- Leads air and dirty water from a squeegee's hose to a diverter valve, under 0.1 bar of suction.
- Datum: floor under the robot's middle; x left, y to the rear.
- Starts at x 0, y 132, z 150, pointing down; a hose cuff for 25 mm pipe covers the first 20 mm.
- Ends at x 125 in the valve's socket for 25 mm pipe, which opens at y -38, z 222 and is 20 deep.
- A pipe clip holds it at x 125, y 30.
- In the way: a battery to x ±95, y 85 and z 249; a motor driver from x 145 outward, between y -45 and 69; a shelf above at z 252.
- Grit and hair must not lodge. It stays in for the robot's life.
- 2,000 pieces yearly.

The way leads up behind the battery, across to the left and forward beside it: three straights and two right-angle bends. One bent tube does that without a joint that could leak air or catch hair. I use stainless 304, 25 x 1.5, which stands dirty water and keeps its round ends for cuff and socket.

Both bends have a 43 mm centre-line radius, so one tool makes them. At 1.7 times the diameter they need a mandrel to stay round. The radius is set by the room: it leaves 29 mm straight at the foot for the 20 mm cuff, and 39 mm between the bends for the bender's clamp.

The long leg runs at x 125. There it has 17.5 mm to the battery and 7.5 to the motor driver, and a straight length for clip and socket. Its top is 17.5 below the shelf. The tube is about 350 mm long before bending.

The part in CadQuery (millimetres):

```python
"""Wet duct."""

import cadquery as cq

SWEEP_Y = 132
DUCT_D, DUCT_X, DUCT_Z, DUCT_R, DUCT_FOOT = 25, 125, 222, 43, 150
VALVE_Y = (-90, -38)
DUCT_PATH = [(0, SWEEP_Y, DUCT_FOOT), (0, SWEEP_Y, DUCT_Z), (DUCT_X, SWEEP_Y, DUCT_Z), (DUCT_X, VALVE_Y[1] - 20, DUCT_Z)]


def bent(path, radius):
    """A polyline with its right-angled corners rounded."""
    points = [cq.Vector(*p) for p in path]
    edges = []
    start = points[0]
    for before, corner, after in zip(points, points[1:], points[2:]):
        along = (corner - before).normalized()
        away = (after - corner).normalized()
        arc_start = corner - along * radius
        arc_end = corner + away * radius
        edges.append(cq.Edge.makeLine(start, arc_start))
        edges.append(cq.Edge.makeTangentArc(arc_start, along, arc_end))
        start = arc_end
    edges.append(cq.Edge.makeLine(start, points[-1]))
    return cq.Wire.assembleEdges(edges)


duct = (
    cq.Workplane("XY", origin=DUCT_PATH[0])
    .circle(DUCT_D / 2)
    .circle(DUCT_D / 2 - 1.5)
    .sweep(bent(DUCT_PATH, DUCT_R))
)

result = duct
```
